Design the piece under the head of each of two cover screws on a boat. It presses a rubber washer on to the cover and fixes how far the cover is pulled down, however hard the angler turns the key.

Heights are from the top of the bracket that the screw threads into:
- bracket: aluminium, 4 mm thick, with an 8.75 mm hole round the screw; the M6 thread is in a clinch nut pressed in from below, and begins 3.1 mm under the bracket's top;
- cover: plastic, upper face to be held at 11 mm, 3 mm thick, with a 13 mm hole;
- rubber washer: 24 mm across, 2 mm thick, to be squeezed to 1.7 mm; its bore is 11.6 mm;
- screw: M6 x 25 socket head, head 10 mm across, tightened to 3 kN at most;
- an O-ring, 6 x 1, seals under the head.

It lives outdoors in the wet, and is undone at every battery charge. Quantity: 300 a year.

The screw's force must go into a solid stop and not into the plastic cover. So the washer has a post that passes through the cover and stands on the bracket. Its length sets the squeeze: 11 + 1.7 = 12.7 mm.

Everything is round, so it is turned, from stainless 303, which cuts freely and stands fresh water. The post is 12 mm across and has 0.5 mm all round in the cover's hole. The bore is 6.6 mm.

The foot is chamfered to 11 mm and bears on the ring outside the bracket's 8.75 mm hole, 35 mm². At 3 kN that is 86 MPa, which the aluminium takes.

Above the cover a 20 mm flange presses the rubber, and a cone leads up to 13 mm under the screw's head. A recess there, 8.6 mm across and 0.8 deep, squeezes the 1 mm O-ring by a fifth, and the head closes it metal to metal.

The part in CadQuery (millimetres):

```python
"""Cover washer.

z = 0 is the underside of the flange, 12.7 mm above the bracket's top. HOUSE_TOP_Z (the cover's upper face) and COVER_BRACKET_Z (the bracket's top) are heights from the boat's keel.
"""

import cadquery as cq

HOUSE_TOP_Z = 272
M6_HOLE = 6.6
CUP_D = 20
CUP_TOP_D = 13
CUP_H = 4.5
CUP_RIM = 2
POST_D = 12
RUBBER_SET = 1.7
HEAD_SEAL_D, HEAD_SEAL_DEPTH = 8.6, 0.8  # O-ring 6 x 1
COVER_BRACKET_Z = 261

POST_L = HOUSE_TOP_Z + RUBBER_SET - COVER_BRACKET_Z

hole, post = M6_HOLE / 2, POST_D / 2
washer = (
    cq.Workplane("XZ")
    .polyline([
        (hole, -POST_L),
        (post - 0.5, -POST_L),
        (post, 0.5 - POST_L),
        (post, 0),
        (CUP_D / 2, 0),
        (CUP_D / 2, CUP_RIM),
        (CUP_TOP_D / 2, CUP_H),
        (hole, CUP_H),
    ])
    .close()
    .revolve(360, (0, 0, 0), (0, 1, 0))
    .faces(">Z")
    .workplane(origin=(0, 0, CUP_H))
    .hole(HEAD_SEAL_D, HEAD_SEAL_DEPTH)
)

result = washer
```
